Dry sprinkles leave a hopper through a 22 mm outlet, which this sliding piece opens and shuts by 30 mm of travel along x. With the outlet's centre as datum, it runs in a window 36.8 mm wide and 3 mm high, from x -52 to 47, above a 24 mm slot that is open for the stream. A 10 mm rod along x, its axis 58.8 mm below the window's floor, pulls it; a spring 11.8 mm across round the rod pushes it shut with 1.8 to 5.6 N, starting at x 16, and a fixed post at x 46 ends the travel. One is needed, easy to wash.

A plate with a hanging arm, needed once, is a job for filament printing. PETG can be washed. It is printed with the plate's top on the bed, so the arm rises without support.

The plate is 36 mm wide and 2.6 mm thick, which leaves 0.8 and 0.4 mm of play. Shut, it covers the outlet with 4 mm to spare behind and 5 mm in front. Its tail is a fork round a 24 mm slot: pulled 30 mm, the slot frees the whole outlet while the two tines still guide the plate.

The arm, 18 mm wide and 7 mm thick, passes through the slot below. Its front face at x 16 takes the spring and meets the post. A gusset fills the corner behind the arm, 18 mm wide and 20 mm long and high. Without it, a jam would bend the thin plate there: the spring alone with up to 5.6 × 59 / (36 × 2.6² / 6) = 8.1 MPa, but a hand that pulls with 50 N with up to 73 MPa, and PETG breaks at about 50. With it, the plate bears on the window's floor and top instead of bending, and the arm below the gusset sees 50 × 39 / (18 × 7² / 6) = 13 MPa. That pulls on the bond between printed layers, which holds about half of those 50. The gusset ends 4 mm short of the fork's slot, so it stays out of the stream, has 3 mm on each side in the slot below, and prints without support.

The rod's seat is drilled to 10.1 mm after printing, for a true glued fit.

CAD program (build123d, mm):

```python
"""Gate blade, shut. x and y run from the outlet's centre; z = 0 lies 113.8 mm below the window's floor."""

from build123d import *

STOUT = 2
GLUE = 0.1
STAND = (104, 57.5, 116)
OUTLET_D = 22
PLY_T = 3
SLOT_W = 24
BLADE_T = 2.6
BLADE_W = 36
BLADE_TAIL = -48
BLADE_LAP = 4
BLADE_ROUND = 3
ARM_X, ARM_T, ARM_W = 16, 7, 18
ARM_GUSSET = 20  # its length and height, behind the arm
THROAT_Z = STAND[2] + STOUT * (STAND[0] - STAND[1]) / STAND[2]  # the window's top
GUIDE_Z = THROAT_Z - PLY_T
BLADE_Z = GUIDE_Z + GLUE
HANDLE_Z = 55
STEM_D = 10
STEM_SEAT_D = STEM_D + GLUE  # in the blade's arm, drilled to size after printing


def box_from(x0, x1, y0, y1):
    return [(x0, y0), (x1, y0), (x1, y1), (x0, y1)]


root = -OUTLET_D / 2 - BLADE_LAP - SLOT_W / 2
with BuildPart() as part:
    with BuildSketch(Plane.XY.offset(BLADE_Z)) as plate:
        Polygon(*box_from(BLADE_TAIL, ARM_X, -BLADE_W / 2, BLADE_W / 2), align=None)
        fillet(plate.vertices(), BLADE_ROUND)
        with Locations((root - SLOT_W, 0)):
            SlotCenterToCenter(2 * SLOT_W, SLOT_W, mode=Mode.SUBTRACT)
    extrude(amount=BLADE_T)
    with BuildSketch(Plane.YZ.offset(ARM_X - ARM_T)):
        Polygon(*box_from(-ARM_W / 2, ARM_W / 2, HANDLE_Z, BLADE_Z), align=None)
        with Locations((0, HANDLE_Z)):
            Circle(ARM_W / 2)
            Circle(STEM_SEAT_D / 2, mode=Mode.SUBTRACT)
    extrude(amount=ARM_T)
    with BuildSketch(Plane.XZ):  # the gusset keeps a jammed plate from bending behind the arm
        back = ARM_X - ARM_T
        Polygon((back, BLADE_Z - ARM_GUSSET), (back, BLADE_Z), (back - ARM_GUSSET, BLADE_Z), align=None)
    extrude(amount=ARM_W / 2, both=True)

result = part.part
```
